One of three legs between the foot ring and the bearing socket of a desktop robot arm; 600 a year.

- Datum: the arm's vertical axis, desk at z = 0, x outward along the leg.
- Below: the ring's top at z = 4, from x = 39 to 49.5. It holds two M4 nuts at x = 44.5, y = ±13.8, for M4 x 8 screws from above.
- Also below: a loose M4 nut at x = 44.25, y = 0 stands 1.6 mm above the ring and must be kept in. A bench screw through it may rise to z = 7.
- Above: the socket's flat underside at z = 38.5, reaching x = 33.5. Two M4 x 16 screws come down at x = 25, y = ±12.7, their heads seated at z = 43.5.
- Load: 20 N up or down, from weight and tipping.
- Indoors, at room temperature. Beside two of the three legs hangs the base motor, which reaches 50 °C; with its belt fitted it passes 0.8 mm from an inner corner of the top flange (x = 19, y = 17.5 or -17.5).

The top screws lie 19.5 mm nearer the axis than the foot screws, so the leg is a sloping strut with a flange at each end. At 20 N the offset bends it with 390 N mm. The weakest section, between the ways for the foot screws' heads, is 19.6 mm wide and 5.5 mm thick: about 4 MPa, little for PLA along its layers. So it is printed on its side, with layers running from foot to flange. PLA softens at 55 to 60 °C, above the motor's 50 °C, and only the top flange comes close to the motor.

The top flange is 7 mm thick. Its nuts slide in from the axis side into closed slots with 2.3 mm of plastic above, so nobody has to hold them while the socket is screwed on.

The foot is 4.5 mm thick, with 8 mm ways cut into the strut for screw heads and key. A hexagonal recess 1.8 mm deep in the sole closes over the loose nut and stops it turning; a hole above it, up to z = 7.4, leaves room for the bench screw's tip.

The part in FreeCAD (millimetres):

```python
"""Leg."""

import math
import FreeCAD as App
import Part
from FreeCAD import Vector

M4_HOLE = 4.4
NUT_ROOM = 0.2                # over a nut's flats
NUTS = {3: (5.5, 2.4), 4: (7, 3.2), 5: (8, 4.7), 6: (10, 5.2)}  # across flats, height
RING_R = 49.5
RING_INNER = 39
RING_T = 4
LEG_W, FOOT_TOP, LEG_FLANGE_T = 35, 8.5, 7
FOOT_SCREW, LEG_SCREW = (44.5, 13.8), (25, 12.7)
FOOT_SPOT = 0.3               # spot face under a foot screw
FIXING_R, FIXING_NUT_Z, FIXING_DEPTH = 44.25, 2.4, 7.4   # an M4 nut under each leg, for a screw that comes up through the bench
LEG_NUT_ROOF = 2.3
SOCKET_Z = 38.5
SOCKET_LOW = (33.5, 16.5)
UP, DOWN = Vector(0, 0, 1), Vector(0, 0, -1)
SIDES = (-1, 1)               # signs of y


def polar(r, angle):
    return r * math.cos(math.radians(angle)), r * math.sin(math.radians(angle))


LEG_NUTS = [Vector(LEG_SCREW[0], s * LEG_SCREW[1], SOCKET_Z - LEG_NUT_ROOF) for s in SIDES]


def prism(points, along):
    """A polygon, extruded by a vector."""
    return Part.Face(Part.makePolygon(points + points[:1])).extrude(along)


def bore(places, d, depth, direction=DOWN):
    """Holes from each place, down unless told otherwise."""
    return [Part.makeCylinder(d / 2, depth, at, direction) for at in places]


def nut_pocket(at, size, depth):
    """A hexagonal pocket, up from its mouth."""
    corner = (NUTS[size][0] + NUT_ROOM) / math.sqrt(3)
    return prism([at + Vector(*polar(corner, 30 + 60 * k), 0) for k in range(6)], UP * depth)


def nut_trap(places, size, reach):
    """A closed slot for the nut under each place, which slides in from -x."""
    corner = (NUTS[size][0] + NUT_ROOM) / math.sqrt(3)
    end = [polar(corner, a) for a in (-60, 0, 60)]
    outline = [(-reach, end[0][1]), *end, (-reach, end[2][1])]
    return [prism([at + Vector(x, y, 0) for x, y in outline], DOWN * (NUTS[size][1] + NUT_ROOM)) for at in places]


knee, shoulder = (45, FOOT_TOP), (SOCKET_LOW[0] - 1, SOCKET_Z)
flange = SOCKET_Z - LEG_FLANGE_T
profile = [(RING_INNER, RING_T), (RING_R, RING_T), (RING_R, FOOT_TOP - 0.8), (RING_R - 0.8, FOOT_TOP), knee, shoulder,
           (19, SOCKET_Z), (19, flange), (30.2, flange), (RING_INNER, FOOT_TOP)]
slope = Vector(shoulder[0] - knee[0], 0, shoulder[1] - knee[1])

leg = prism([Vector(x, -LEG_W / 2, z) for x, z in profile], Vector(0, LEG_W, 0))

cuts = []
for s in SIDES:  # bevels along the slope
    edge = [Vector(knee[0] + dx, s * (LEG_W / 2 + dy), knee[1]) for dx, dy in ((-1.6, 0), (0, -1.5), (0, 0))]
    cuts.append(prism(edge, slope))

feet = [Vector(FOOT_SCREW[0], s * FOOT_SCREW[1], FOOT_TOP - FOOT_SPOT) for s in SIDES]
cuts += bore(feet, M4_HOLE - 0.2, FOOT_TOP - RING_T)
cuts += bore(feet, 8, 15, UP)
cuts += bore([Vector(LEG_SCREW[0], s * LEG_SCREW[1], SOCKET_Z) for s in SIDES], M4_HOLE - 0.2, LEG_FLANGE_T)
cuts += nut_trap(LEG_NUTS, 4, LEG_SCREW[0] - 19)

sole = Vector(FIXING_R, 0, RING_T)  # it shuts the fixing nut in, and leaves room for the screw's tip
cuts.append(nut_pocket(sole, 4, FIXING_NUT_Z + NUTS[4][1] + NUT_ROOM - RING_T))
cuts += bore([sole], M4_HOLE, FIXING_DEPTH - RING_T, UP)

for tool in cuts:
    leg = leg.cut(tool)

result = leg.removeSplitter()
Part.show(result)
```
